- A sleeve at each end of a motor's magnet rotor; 4,000 a year.
- Shaft through it: 16.96 mm across.
- Front place: it fills the 10 mm between a shaft collar and the rotor's first steel sheet and sets where the rotor sits. The collar is 25 mm across with a 0.3 mm broken edge, and a 0.4 mm radius at its foot.
- Rear place: it lies against the last sheet, 1 mm short of a steel ball bearing 32 mm across.
- The rotor's magnets must not find a steel path along it to the bearing.
- It turns at 1,000 rpm and carries no torque.

A steel sleeve would lead the magnets' field to within 1 mm of the bearing, so I turn this one from 6061 bar, which is not magnetic.

The length is 10 mm, set by the front place, and the same piece serves at the rear. The 17 mm bore leaves 0.02 mm a side on the shaft, enough for a film of adhesive. At 24 mm the outside stays within the collar's flat face, which is 24.4 mm across, and the wall is 3.5 mm.

All edges have a 0.5 mm chamfer. At the collar it clears the 0.4 mm radius, so that the sleeve seats on the face and not on the radius. Either end can go first.

The part in CadQuery (millimetres):

```python
"""Rotor spacer."""

import cadquery as cq

LEAD_IN = 0.5
ROTOR_BORE = 17
SPACER_D, SPACER_LENGTH = 24, 10

# A plain sleeve with its four edges broken.
result = (
    cq.Workplane("XY")
    .circle(SPACER_D / 2)
    .circle(ROTOR_BORE / 2)
    .extrude(SPACER_LENGTH)
    .faces("<Z or >Z")
    .edges()
    .chamfer(LEAD_IN)
)
```
